This piece carries a toy robot's arm from the top of the head down to the elbow. Take as datum the centre of its upper hole, 13.8 mm in diameter, where a bolt with a 22 mm flange clamps it with 70 N to the flat top of the head, which stays flat for 10.8 mm further out and then rounds off into the side; the elbow hole, also 13.8 mm, lies 33.5 mm out and 26.9 mm down, with its axis rising 10° outward, and another plate is clamped to its outer face. A child may knock the hand sideways with 5 N up to 68 mm below the elbow, neighbouring pieces stand on a 25 mm grid, and 200,000 are needed each year.

The elbow's face is turned 80° from the top face. I split that into two bends of 40°, with a straight middle of 23.5 mm. Both ends then slope equally from the middle, and the strip can be injection moulded already bent, drawn square to its middle.

The knock bends it with 5 N × 95 mm = 475 N mm at the head. A width of 23.6 mm passes neighbours on the 25 mm grid. At 3.3 mm thick, with panels sunk 0.25 mm in each face, the section modulus is about 27 mm³ between the holes and 14 mm³ beside one. The stress is 18 MPa at the head's edge and at most 34 MPa beside the upper hole, under the 45 MPa at which ABS yields. The strip tips about the end of the flat, so the bolt has to hold 475 / 10.8 = 44 N of its 70 N.

Raised rings 16.4 mm across round both holes take the clamp. The panels' edges slope 50°, so that they also draw on the inclined ends.

The part in CadQuery (millimetres):

```python
"""Shoulder strip, drawn about the centre of its middle, which lies level here; the upper hole is toward -X. On the head the strip is turned 40 degrees, so that its upper end lies flat."""

from math import cos, radians, sin, tan
import cadquery as cq

HOLE_D = 13.8
STRIP_W = 23.6
STRIP_T = 3.3
STRIP_EDGE_R = 1.2
RIM_W = 1.9
STOUT_PANEL_DEEP = 0.25  # in each face; shallow, since the child grips this strip
PANEL_SLOPE = 50  # from the upright, so that it also draws on a bent strip
RING_D = 16.4
HOLE_CHAMFER = 0.3
BEND_INSIDE_R = 1.2
SHOULDER_OUTSIDE_R = 4
SHOULDER_BEND = 40
SHOULDER_MIDDLE = 23.5
SHOULDER_TOP = 13.4  # from the bend to the hole on the head
SHOULDER_DROP = 12  # from the bend to the elbow


def lean(length, angle):
    return length * tan(radians(angle))


def polar(radius, angle):
    return radius * cos(radians(angle)), radius * sin(radians(angle))


def turned(plane, *corners):
    """An outline of (radius, height) revolved about a hole's axis."""
    upright = cq.Plane(plane.origin, plane.xDir, plane.yDir * -1)
    return cq.Workplane(upright).polyline(corners).close().revolve(360, (0, 0, 0), (0, 1, 0))


def ring(plane, deep):
    """The raised ring round a strip's hole, on which the clamp bears."""
    h, top, foot = STRIP_T / 2, RING_D / 2, RING_D / 2 + lean(deep, PANEL_SLOPE)
    return turned(plane, (0, -h), (top, -h), (foot, deep - h), (foot, h - deep), (top, h), (0, h))


def hole(plane, c):
    h, r = STRIP_T / 2, HOLE_D / 2
    return turned(plane, (0, -h), (r + c, -h), (r, c - h), (r, h - c), (r + c, h), (0, h))


def panel_face(plane, side):
    """A workplane on one face of a strip, looking inward."""
    origin = plane.toWorldCoords((0, 0, side * STRIP_T / 2))
    return cq.Workplane(cq.Plane(origin, plane.xDir, plane.zDir * -side))


def leg_plane(bend_x, slope, length, way):
    """At the hole of a leg that hangs from a bend toward way: x to its tip, z out of the strip's back."""
    out, down = polar(1, slope)
    return cq.Plane((bend_x + way * length * out, 0, -length * down), (way * out, 0, -down), (way * down, 0, out))


lengths = (SHOULDER_TOP, SHOULDER_DROP)
h, half = STRIP_T / 2, STRIP_W / 2
legs = [leg_plane(way * SHOULDER_MIDDLE / 2, SHOULDER_BEND, length, way) for way, length in zip((-1, 1), lengths)]
mitre = lean(h, SHOULDER_BEND / 2)


def skin(side):
    ends = [leg.toWorldCoords((0, 0, side * h)) for leg in legs]
    bends = [leg.toWorldCoords((-length - side * mitre, 0, side * h)) for leg, length in zip(legs, lengths)]
    return [(p.x, p.z) for p in (ends[0], *bends, ends[1])]


outer, inner = skin(1), skin(-1)[::-1]
blank = cq.Workplane("XZ", origin=(0, half, 0)).polyline(outer + inner).close().extrude(STRIP_W)
blank = blank.faces("|Z").faces(">Z").edges("|Y").fillet(SHOULDER_OUTSIDE_R)
blank = blank.faces("|Z").faces("<Z").edges("|Y").fillet(BEND_INSIDE_R)
for leg in legs:
    tip = (
        cq.Workplane(leg)
        .workplane(offset=-h)
        .moveTo(0, -half)
        .threePointArc((half, 0), (0, half))
        .close()
        .extrude(STRIP_T)
    )
    blank = blank.union(tip)
blank = (
    blank.edges()
    .filter(lambda e: abs(e.Length() - STRIP_T) > 0.001 and abs(e.Length() - STRIP_W) > 0.001)
    .fillet(STRIP_EDGE_R)
)

result = blank
w = half - RIM_W
for side, radius in ((1, SHOULDER_OUTSIDE_R), (-1, BEND_INSIDE_R)):
    short = lean(radius, SHOULDER_BEND / 2) + 0.2 - side * mitre  # the panel stops this far before the bend
    for leg, length in zip(legs, lengths):
        reach = length - short
        result = result.cut(
            panel_face(leg, side)
            .moveTo(0, -w)
            .threePointArc((w, 0), (0, w))
            .lineTo(1 - reach, w)
            .tangentArcPoint((-1, -1))
            .lineTo(-reach, 1 - w)
            .tangentArcPoint((1, -1))
            .close()
            .extrude(STOUT_PANEL_DEEP, taper=PANEL_SLOPE)
        )
    edge = cq.Sketch().rect(SHOULDER_MIDDLE - 2 * short, 2 * w).vertices().fillet(1)
    result = result.cut(
        panel_face(cq.Plane.XY(), side).placeSketch(edge).extrude(STOUT_PANEL_DEEP, taper=PANEL_SLOPE)
    )

for leg in legs:
    result = result.union(ring(leg, STOUT_PANEL_DEEP)).cut(hole(leg, HOLE_CHAMFER))
```
